Turned 80° anticlockwise by hand, this barrel slides three lens units. 30,000 a year. Millimetres; z forward from the camera flange, angles anticlockwise from the front.

- Inside: fixed barrel, radius 25.05 at z 14.5, 25.55 at z 70.4.
- Outside: sliding barrel, bore radius 27.2, notched behind z 31.9 at 172–222° and behind z 21.9 at 240–282°.
- Thrust: pads at z 14.5, 4.6 wide, radius 25.15–28.6, at 20/140/260°; spring washer at z 70.4. The 260° and 20° pads also end the turn, at 3 N m.
- Followers: 38° cones, radius 1.55 at 25.15 from the axis, three per unit. Start angle/z/rise: front 0°/25/40; variator 45°/51.4/10; master 45°/27.5/26 plus (1−u²)(0.5−3.9u−0.55u²+1.3u³), u −1 to 1, sprung rearwards.
- Hand ring: slot 6.06 wide at 180°, z 28.2–31.8, radius 28.5–29.6.
- Wiper: M1.4 screw from behind, radius 26.6, 270°, z 12; 0.86 locating hole 2.7 further anticlockwise, 9° inward.

Nine curved slots a barrel make 270,000 a year, so they are moulded. PBT-GF30 is stiff enough, and four slides form the outside and the slots. The flanks slope at 38 degrees to match the cones and let the slides draw.

The bore tapers from 25.1 to 25.6 mm radius. That is the core's draft, and it follows the fixed barrel with 0.05 mm a side. The outside radius is 27.15 mm.

Each slot runs one degree past the working turn, so the followers never act as stops. A lug behind the thrust face does that: 3 N m puts 112 N on 7.6 mm², or 15 MPa. The slots have 0.04 mm of play a side. The master's front flank stands back a further 0.16 mm, because its springs use only the rear one.

A 6 mm key fits the hand ring's slot. The lug also carries the wiper, with a 0.8 mm pin to set its angle and a boss that deepens the screw hole.

The part in CadQuery (millimetres):

```python
"""Cam barrel."""

import cadquery as cq
from math import cos, radians, sin, tan

PILOT = 1.2
THIRDS = (0, 120, 240)
CAM_Z = 14.5
PAD_ANGLES = [20 + a for a in THIRDS]
PAD_BORE = 25.15
PAD_WIDTH = 4.6
ZOOM_TURN = 80
CAMS = {"front": (0, 25, 40), "master": (45, 27.5, 26), "variator": (45, 51.4, 10)}  # follower's angle, z at the wide end, stroke
CURVES = {"master": (0.5, -3.9, -0.55, 1.3)}  # the master's cam departs from a helix so that the image stays on the sensor: see lift()
RELIEFS = {"master": 0.08}  # the bias springs keep its followers on the rear flank, so the front flank stands back by twice this
SHANK_D = 3.1
FOLLOWER_PLAY = 0.04
CONE_R = 25.15
FLANK = tan(radians(38))  # cam flanks slope so that four mould slides can draw
CAM_R, CAM_TOP, CAM_BORE = 27.15, 70.4, (25.1, 25.6)
LUG_R_OUT, LUG_Z, BRUSH_ANGLE, BRUSH_R, BRUSH_BOSS = 28.2, 12, 270, 26.6, (4.4, 17)
KEY_ANGLE, KEY_WIDTH, KEY_Z, KEY_TOP = 180, 6, (28.4, 31.4), 29.35  # the cam barrel's key stands in an open slot of the zoom ring, and takes torque only
BRUSH_SLANT = 9
BRUSH_PIN = (2.7, 0.8)


def polar(r, angle, *z):
    return (r * cos(radians(angle)), r * sin(radians(angle)), *z)


def radial(angle, z, r=0):
    """A plane that faces away from the axis; its y runs along the axis."""
    return cq.Plane(polar(r, angle, z), polar(1, angle + 90, 0), polar(1, angle, 0))


def section(*points):
    """Half a section through the axis, to revolve."""
    return cq.Workplane("XZ").polyline(points).close()


def band(r0, r1, z0, z1):
    return section((r0, z0), (r1, z0), (r1, z1), (r0, z1))


def cone_r(r):
    """A follower's radius at r from the optical axis."""
    return SHANK_D / 2 + (r - CONE_R) * FLANK


def lift(unit, turn):
    """How far a unit has advanced at this turn of the zoom ring."""
    u = 2 * turn / ZOOM_TURN - 1
    return CAMS[unit][2] * turn / ZOOM_TURN + (1 - u * u) * sum(c * u**k for k, c in enumerate(CURVES.get(unit, ())))


def cam_slot(unit):
    """What a follower sweeps out of the cam barrel, with a degree to spare at each end."""
    (angle, z, _), inner, outer = CAMS[unit], CONE_R - 0.5, CAM_R + 0.5
    relief = RELIEFS.get(unit, 0)
    narrow, wide = cone_r(inner) + FOLLOWER_PLAY + relief, cone_r(outer) + FOLLOWER_PLAY + relief

    def centre(turn, r=(inner + outer) / 2):
        return cq.Vector(*polar(r, angle - turn, z + relief + lift(unit, turn)))

    turns = [(ZOOM_TURN + 2) * k / 16 - 1 for k in range(17)]
    profile = [(inner, -narrow), (outer, -wide), (outer, wide), (inner, narrow)]
    wires = []
    for t in turns:
        plane = cq.Plane(centre(t, 0), polar(1, angle - t, 0), centre(t + 0.1) - centre(t - 0.1))
        wires.append(cq.Wire.makePolygon([plane.toWorldCoords(p) for p in profile], close=True))
    ends = [
        cq.Solid.makeCone(narrow - 0.04, wide + 0.12, outer - inner + 0.2).moved(
            radial(angle - t, centre(t).z, inner - 0.1).location
        )
        for t in (turns[0], turns[-1])
    ]
    return cq.Workplane(obj=cq.Solid.makeLoft(wires).fuse(*ends).clean())


BRUSH_PLACE = cq.Plane(
    polar(BRUSH_R, BRUSH_ANGLE, LUG_Z), polar(1, BRUSH_ANGLE + 90 + BRUSH_SLANT, 0), (0, 0, -1)
)

stops = (PAD_ANGLES[2], PAD_ANGLES[0] + 360 - ZOOM_TURN)
cam = (
    band(PAD_BORE, LUG_R_OUT, LUG_Z, CAM_Z)
    .revolve(stops[1] - stops[0], (0, 0, 0), (0, 1, 0))
    .rotate((0, 0, 0), (0, 0, 1), stops[0])
)  # stop lug, which carries the brush
for a in stops:
    cam = cam.cut(cq.Workplane(radial(a, LUG_Z, BRUSH_R)).box(PAD_WIDTH - 0.04, 10, 10))
boss = cq.Workplane(radial(BRUSH_ANGLE, CAM_Z, BRUSH_R)).box(
    BRUSH_BOSS[0], BRUSH_BOSS[1] - CAM_Z, 1.4, centered=(True, False, False)
)
key = cq.Workplane(radial(KEY_ANGLE, KEY_Z[0], KEY_TOP - 3)).box(
    KEY_WIDTH, KEY_Z[1] - KEY_Z[0], 3, centered=(True, False, False)
)
barrel = section(
    (CAM_BORE[0], CAM_Z), (CAM_R, CAM_Z), (CAM_R, CAM_TOP), (CAM_BORE[1], CAM_TOP)
).revolve(360, (0, 0, 0), (0, 1, 0))
cam = cam.union(boss).union(key).union(barrel)

cam = cam.cut(cq.Workplane(BRUSH_PLACE).circle(PILOT / 2).extrude(-4))
# a pin sets the brush's slant
cam = cam.union(cq.Workplane(BRUSH_PLACE).center(BRUSH_PIN[0], 0).circle(BRUSH_PIN[1] / 2).extrude(0.5))

for unit in CAMS:
    slot = cam_slot(unit)
    for a in THIRDS:
        cam = cam.cut(slot.rotate((0, 0, 0), (0, 0, 1), a))

result = cam
```
